This part closes the top of an underwater current profiler and holds its sensors. z = 0 is the seal face.

- Case: 228 mm flange with an O-ring groove at 82.5 to 87.2 mm radius, and a 152 mm bore, 22 mm deep.
- Four M6 × 90 bolts at 102 mm radius, midway between beams, also clamp 64 mm of parts below z = 0.
- Four beams, 90° apart, lean 20° outward. Each has a 76 mm disc on a 79.6 mm pad, 8.4 mm together, under a cast window 90 mm wide and 5 mm thick. Two leads per disc need a second, potted seal.
- In the middle: a pressure sensor, 15 × 8 mm, under a screwed cover, 31.5 × 8 mm; beside it a 6 mm temperature probe, 15 mm long under a 7.5 mm head, which the sea presses onto a spot face.
- Circuit boards hang on four M4 threads at 61 mm radius, in line with the bolts.
- Room: 250 mm diameter, 60 mm above z = 0.
- 2 MPa outside, sea water, ten a year.

PVC resists the sea, machines well and bonds to casting resin. The body is turned from rod, then each beam face is milled at 20°.

The windows set the layout. Their centres lie at 67 mm radius, which leaves 3.8 mm from each window to the crest between faces. The R12 crest blend uses 3 mm of that. On the outside, 4.7 mm of rim remains, less its R2 edge.

Each well is stepped, 90 mm wide for the window and 80 mm for disc and pad, 13.4 mm deep in all. Below it, a 10 × 12 mm cup takes the potting round the leads. At least 18 mm of PVC remains under the cups.

Corner notches bring the bolt heads down to z = 10 mm, so the 90 mm bolts still reach their nuts. Blends of R4 relieve the notch floors.

A 151.7 mm spigot centres the head, and its plain face closes on the case's O-ring. A 32 × 12 mm recess shelters the pressure sensor and its cover.

The model, in build123d:

```python
"""Head."""

from math import hypot
from build123d import *

CHAMFER = 0.5
RIM_CHAMFER = 1
SPIGOT_D = 151.7
HEAD_D = 228
HEAD_BOLT_R = 102
M6_HOLE = 6.6
HEAD_H, HEAD_BLEND, CREST_BLEND, BEAM_ANGLE, BEAM_R, BEAM_Z = 52, 2, 12, 20, 67, 34
HEAD_SPIGOT = 10
WINDOW_D = 90
WINDOW_T = 5
WELL_D = 80
CERAMIC_T = 3.4
PAD_T = 5
BEAM_LEAD_HOLE = 5
WELL_DEPTH = WINDOW_T + CERAMIC_T + PAD_T
POT_D, POT_DEPTH = 10, 12  # a cup of epoxy round each ceramic's leads is a second barrier behind the window
NOTCH_AT, NOTCH_R, NOTCH_FLOOR, NOTCH_BLEND = 58, 10, 10, 4
RECESS_D, RECESS_DEPTH = 32, 12
COVER_SCREW_R = 12
COVER_THREAD_L = 10
SENSOR_D, SENSOR_H, SENSOR_LEAD_HOLE = 15, 8, 9
PROBE_AT = (17, -17)
PROBE_SINK_D = 8
PROBE_SINK_H = 1.5
PROBE_D, PROBE_L, PROBE_LEAD_HOLE, PROBE_LEAD_IN = 6, 15, 5.7, 0.3
BOARD_HOLE_R = 61
STANDOFF_THREAD = 8
PITCH = {3: 0.5, 4: 0.7, 5: 0.8, 6: 1, 8: 1.25, 10: 1.5, 12: 1.75}
ON = (Align.CENTER, Align.CENTER, Align.MIN)
UNDER = (Align.CENTER, Align.CENTER, Align.MAX)


def section(points):
    """A half section (r, z) for a revolve about Z."""
    with BuildSketch(Plane.XZ) as sketch:
        Polygon(*points, align=None)
    return sketch.sketch


def tapped_hole(d, depth):
    """A blind thread at the present locations, on a core hole three pitches deeper."""
    Cylinder(d / 2, depth, align=UNDER, mode=Mode.SUBTRACT)
    Cylinder((d - PITCH[d]) / 2, depth + 3 * PITCH[d], align=UNDER, mode=Mode.SUBTRACT)


def beam_face(k):
    """The middle of window k, with z along its beam."""
    return Rot(0, 0, 90 * k) * Pos(BEAM_R, 0, BEAM_Z) * Rot(0, BEAM_ANGLE, 0)


rim, spigot, e, floor = HEAD_D / 2, SPIGOT_D / 2, RIM_CHAMFER, HEAD_H - RECESS_DEPTH
with BuildPart() as head:
    revolve(section([(0, -HEAD_SPIGOT), (spigot - e, -HEAD_SPIGOT), (spigot, e - HEAD_SPIGOT), (spigot, 0), (rim - e, 0), (rim, e), (rim, HEAD_H), (0, HEAD_H)]), Axis.Z)
    with Locations(*map(beam_face, range(4))):
        Box(2 * HEAD_D, 2 * HEAD_D, HEAD_H, align=ON, mode=Mode.SUBTRACT)
    fillet(head.edges().filter_by(lambda edge: edge.geom_type == GeomType.LINE and edge.center().Z > BEAM_Z), CREST_BLEND)
    with BuildPart(mode=Mode.SUBTRACT) as notches:
        with BuildSketch(Plane.XY.offset(NOTCH_FLOOR)):
            with GridLocations(2 * NOTCH_AT + rim, 2 * NOTCH_AT + rim, 2, 2):
                RectangleRounded(rim, rim, NOTCH_R)
        extrude(amount=HEAD_H)
        fillet(notches.edges().group_by(Axis.Z)[0], NOTCH_BLEND)
    roof = head.faces().filter_by(lambda face: face.normal_at().Z > 0.9 and face.center().Z > NOTCH_FLOOR + NOTCH_BLEND)
    fillet(roof.edges().filter_by(lambda edge: hypot(edge.center().X, edge.center().Y) > BEAM_R), HEAD_BLEND)
    with Locations(*map(beam_face, range(4))):
        CounterBoreHole(WELL_D / 2, WINDOW_D / 2, WINDOW_T, WELL_DEPTH)
        CounterBoreHole(BEAM_LEAD_HOLE / 2, POT_D / 2, WELL_DEPTH + POT_DEPTH, HEAD_H)
    with PolarLocations(HEAD_BOLT_R, 4, 45):
        Hole(M6_HOLE / 2)
    with Locations((0, 0, HEAD_H)):
        Hole(RECESS_D / 2, RECESS_DEPTH)
        with Locations(PROBE_AT):
            CounterBoreHole(PROBE_LEAD_HOLE / 2, PROBE_SINK_D / 2, PROBE_SINK_H)
    with Locations((*PROBE_AT, HEAD_H - PROBE_SINK_H)):
        CounterSinkHole(PROBE_D / 2, PROBE_D / 2 + PROBE_LEAD_IN, PROBE_L + 1, 90)
    with Locations((0, 0, floor)):
        CounterSinkHole(SENSOR_D / 2, SENSOR_D / 2 + CHAMFER, SENSOR_H, 90)
        Hole(SENSOR_LEAD_HOLE / 2)
        with PolarLocations(COVER_SCREW_R, 2, 45):
            tapped_hole(3, COVER_THREAD_L)
    with Locations(Pos(0, 0, -HEAD_SPIGOT) * Rot(180, 0, 0)):
        with PolarLocations(BOARD_HOLE_R, 4, 45):
            tapped_hole(4, STANDOFF_THREAD + 2)

result = head.part
```
